The mains switch of a hand-held welder sits between two metal cheeks, just above the body. This part carries it. Datum: the switch's axis.

- The switch has an M12 × 0.75 bush, 11 mm long, held by a panel nut 2.5 mm thick.
- The cheeks are 46 mm apart. Each has an M4 thread in its rear face, 31 mm from the axis and level with it.
- The body's roof is 9.5 mm below the axis; the handle comes down to about 14 mm above it.
- A thumb pushes the switch lever sideways with about 20 N, 30 mm behind the part.
- The switch carries 230 V, and the part should add insulation between it and the hand.
- 4,000 a year.

Insulation rules out bare metal, and the shape is only a bridge between two cheeks, so a flat plate of phenolic laminate is enough, routed from 4 mm sheet. There is no mould to pay for.

It is 76 × 20 mm, with a 12.5 mm hole for the bush and two 4.5 mm holes, 62 mm apart, for the M4 screws. The outline is set 1.5 mm higher than the holes. Its lower edge then clears the roof by 1 mm, and the extra height goes upward, where there is room.

The thumb's push puts 20 × 30 = 600 N mm into the middle, half to each side. Across the hole that is about 15 MPa, low for this laminate. The narrowest place is the 2.25 mm under the bush hole. At 4 mm the plate and its nut take 6.5 mm of the 11 mm bush.

The model, in OpenSCAD:

```openscad
// Switch plate.

$fn = 96;

plate_w = 76;
plate_h = 20;
plate_t = 4;
plate_rise = 1.5;
plate_screw_y = 31;
bush_d = 12;

corner_r = 2;
eps = 0.01;

// Clearance hole diameter for a nominal diameter
function clear(d) = lookup(d, [
    [4, 4.5], [5, 5.5], [6, 6.6], [10, 10.5], [12, 12.5], [14, 14.5]
]);

module clearance_hole(d) {
    translate([0, 0, -eps])
        cylinder(d = clear(d), h = plate_t + 2 * eps);
}

difference() {
    translate([0, plate_rise, 0])
        linear_extrude(plate_t)
            offset(r = corner_r)
                square([plate_w - 2 * corner_r, plate_h - 2 * corner_r], center = true);

    clearance_hole(bush_d);

    for (x = [-plate_screw_y, plate_screw_y])
        translate([x, 0, 0])
            clearance_hole(4);
}
```
